- A keeper for the battery of a model airboat: on choppy days the user bends it round the cell, which otherwise hangs by its leads.
- It hangs on a round rail, 3 mm thick, lying across the boat behind the motor frame. Datum: the rail's axis at the boat's centre line.
- Cell: 31 × 17 × 6 mm, under 7 g. It hangs with its middle 16 mm behind the datum, 36 mm to starboard and 38 mm below, out of the loop's reach; about 36 mm of free lead lets the user lift it to the rail.
- When not in use it must stay short and not reach more than 25 mm behind the rail.
- Bent and straightened by fingers, many times.
- Spray and damp air.
- Made once a year.

Fingers have to reshape this wire again and again, so it is annealed copper, 1.3 mm thick, which bends softly and stays where it is put.

Each end is curled once round the rail. The two eyes start 4 mm either side of the centre line, so the loop can't twist round on one point. They are closed by hand and need no other fixing. One of the wire's ends lies under the rail, where the cell is bound. Both ends are chamfered by 0.2 mm, because a burr on a square end could cut the cell's foil.

Between the eyes there is about 50 mm of wire. The cell measures 46 mm round, so the wire can go most of the way about it. Left straight, that length would stick out into the way, so it turns back behind the rail in a single U-bend, with a radius of 4 mm along the wire's middle. Two legs of 18.5 mm, 12.6 mm of bend and 1.1 mm of straight halfway round it take up the wire, which reaches back some 23 mm. Folded to and fro it would reach back only some 20 mm, but with folds of 1.7 mm radius. That is too tight for a wire that is bent many times: its outside would stretch by 0.65 / 1.7 = 38%, about all that annealed copper can take, and soon crack there. The U-bend stretches it by only 0.65 / 4 = 16%. Copper still hardens as it is worked, so the loop is replaced once it turns stiff.

The part in OpenSCAD (millimetres):

```openscad
// Copper loop.
//
// x runs aft, y to starboard, z up from the table on which the boat stands.
// The rail's axis crosses the boat's centre line at (5.3, 0, 114.5).

$fn = 96;

THRUST_HEIGHT = 125;
CAGE_Y = 10.5;
RAIL_D = 3;
RAIL_Z = -5.3;
COPPER_D = 1.3;
WIRE_CHAMFER = 0.2;  // a burr could cut the cell's foil
COPPER_LOOP = [[27.8, -4, 116.65, 4], [27.8, 4, 112.35, 4]];  // one U-bend, wide enough to be bent many times
COPPER_EYE_Y = 4;
COPPER_EYE_PITCH = 1.6;  // each end is curled once round the rail

function unit(v) = v / norm(v);
function point(corner) = [corner[0], corner[1], corner[2]];

// One end's curl, as corners (x, y, z, radius) from the cut end inwards.
function eye(side) =
    let (x = -RAIL_Z, z = THRUST_HEIGHT - CAGE_Y, r = (RAIL_D + COPPER_D) / 2,
         corners = [[-0.2, 1], [1, 1], [1, -1], [-1, -1], [-1, 1]])
    [for (k = [0:4])
        [x + corners[k][0] * r,
         side * (COPPER_EYE_Y + COPPER_EYE_PITCH * (4 - k) / 4),
         z - side * corners[k][1] * r,
         r - 0.05]];

function copper_corners() =
    concat(eye(-1), COPPER_LOOP, [for (k = [4:-1:0]) eye(1)[k]]);

// Sections [centre, direction, wire radius] along the bend at one corner.
function bend(before, corner, after, wire_r) =
    let (here = point(corner), radius = corner[3],
         inward = unit(here - point(before)),
         outward = unit(point(after) - here),
         angle = acos(inward * outward),
         start = here - inward * radius * tan(angle / 2),
         across = unit(outward - inward * cos(angle)),
         steps = ceil($fn * angle / 360))
    [for (i = [0:steps])
        let (a = angle * i / steps)
        [start + radius * (sin(a) * inward + (1 - cos(a)) * across),
         cos(a) * inward + sin(a) * across,
         wire_r]];

// Sections along the whole wire, with both cut ends chamfered.
function run(corners, wire_r, chamfer) =
    let (n = len(corners),
         first = point(corners[0]),
         last = point(corners[n - 1]),
         first_dir = unit(point(corners[1]) - first),
         last_dir = unit(last - point(corners[n - 2])))
    concat(
        [[first, first_dir, wire_r - chamfer],
         [first + first_dir * chamfer, first_dir, wire_r]],
        [for (i = [1:n - 2])
            each bend(corners[i - 1], corners[i], corners[i + 1], wire_r)],
        [[last - last_dir * chamfer, last_dir, wire_r],
         [last, last_dir, wire_r - chamfer]]
    );

// Carries a normal from one section to the next without twisting the wire.
function turn(normal, from, to) =
    normal - (from + to) * (normal * to) / (1 + from * to);

// The wire starts level, so its first normal points straight up.
function section_normal(sections, k) =
    k == 0 ? [0, 0, 1]
           : turn(section_normal(sections, k - 1), sections[k - 1][1], sections[k][1]);

module wire(corners, diameter) {
    sections = run(corners, diameter / 2, WIRE_CHAMFER);
    sides = $fn;
    top = (len(sections) - 1) * sides;

    points = [for (k = [0:len(sections) - 1])
        let (s = sections[k],
             u = section_normal(sections, k),
             v = cross(s[1], u))
        for (j = [0:sides - 1])
            let (a = 360 * j / sides)
            s[0] + s[2] * (cos(a) * u + sin(a) * v)];

    skin = [for (k = [0:len(sections) - 2], j = [0:sides - 1])
        let (a = k * sides + j,
             b = k * sides + (j + 1) % sides,
             c = b + sides,
             d = a + sides)
        each [[a, d, c], [a, c, b]]];

    cut_ends = [for (j = [1:sides - 2])
        each [[0, j, j + 1], [top, top + j + 1, top + j]]];

    polyhedron(points = points, faces = concat(skin, cut_ends), convexity = 10);
}

wire(copper_corners(), COPPER_D);
```
